- One of two facing clamps that grip a cable so that a pull never reaches its solder joints.
- Datum: the cable's axis.
- The 20 mm jacket wears a rubber sleeve, 23 mm outside. The grip has to press about 1 mm into it.
- Two posts of the plug's housing, each 3 mm thick and 7 mm wide, stand 16 mm either side of the axis, in the plane between the two clamps. Each has a 4.5 mm cross hole, 5 mm above the housing's face, for an M4 screw.
- The clamps must still have a gap to the posts when tight.
- Together they hold 100 N along the cable.
- No loose nuts: the plug is assembled by hand.
- Cleanroom air, 0 to 60 C. Two per plug, 4,000 a year.

Both clamps can be the same casting if each has one plain and one threaded hole: turned half round, the plain hole of one faces the thread of the other. One die then serves all 4,000, and no nuts are needed. The holes are drilled after zinc die casting, 4.5 mm for clearance and M4 through 6 mm of ear.

The seat is 22.6 mm in diameter, and its centre lies 0.7 mm past the cable's axis. Its crown therefore stands 10.6 mm from the axis and presses 0.9 mm into the 11.5 mm radius of the sleeve. The ears start 2.5 mm from the mid-plane, which leaves 1 mm to each side of a post, so the screws load the cable only.

The saddle is 8 mm wide and parted in the middle of that width. Draft runs both ways from there, and the seat is tightest at its centre.

CAD program (CadQuery, mm):

```python
"""Pump saddle."""

import cadquery as cq

SQUEEZE, GAP = 0.4, 1  # a clamp's bite on rubber, and half the gap that it leaves to tighten
M4_CLEAR = 4.5
GLAND_SLEEVE = 23
POST_T = 3
POST_SPAN = 32
SADDLE_W = 8
SADDLE_EAR = 8.5
SADDLE_WALL = 2.5
SADDLE_BITE = 0.7  # tightened, each seat's centre lies so far past the cable's axis

seat = GLAND_SLEEVE
span = POST_SPAN
gap = POST_T / 2 + GAP
ear = SADDLE_EAR
wall = SADDLE_WALL
width = SADDLE_W
holes = (4, M4_CLEAR)
bite = SADDLE_BITE

middle = (gap + ear) / 2

ears = (
    cq.Workplane("XY", origin=(0, middle, 0))
    .placeSketch(cq.Sketch().rect(span + width, ear - gap).vertices().fillet(1))
    .extrude(width / 2, taper=1.5)
)
seat_bore = (
    cq.Workplane("XY", origin=(0, -bite, 0))
    .circle((seat - SQUEEZE) / 2)
    .extrude(width / 2, taper=-1.5)
)

saddle = (
    cq.Workplane("XY")
    .circle(seat / 2 + wall)
    .extrude(width / 2, taper=1.5)
    .cut(cq.Workplane("XY").box(2 * seat, seat, 2 * width).translate((0, middle - seat / 2, 0)))
    .union(ears)
    .cut(seat_bore)
    .mirror("XY", union=True)
)

for x, d in zip((-span / 2, span / 2), holes):
    saddle = saddle.cut(cq.Workplane("XZ").center(x, 0).circle(d / 2).extrude(-2 * ear))

result = saddle
```
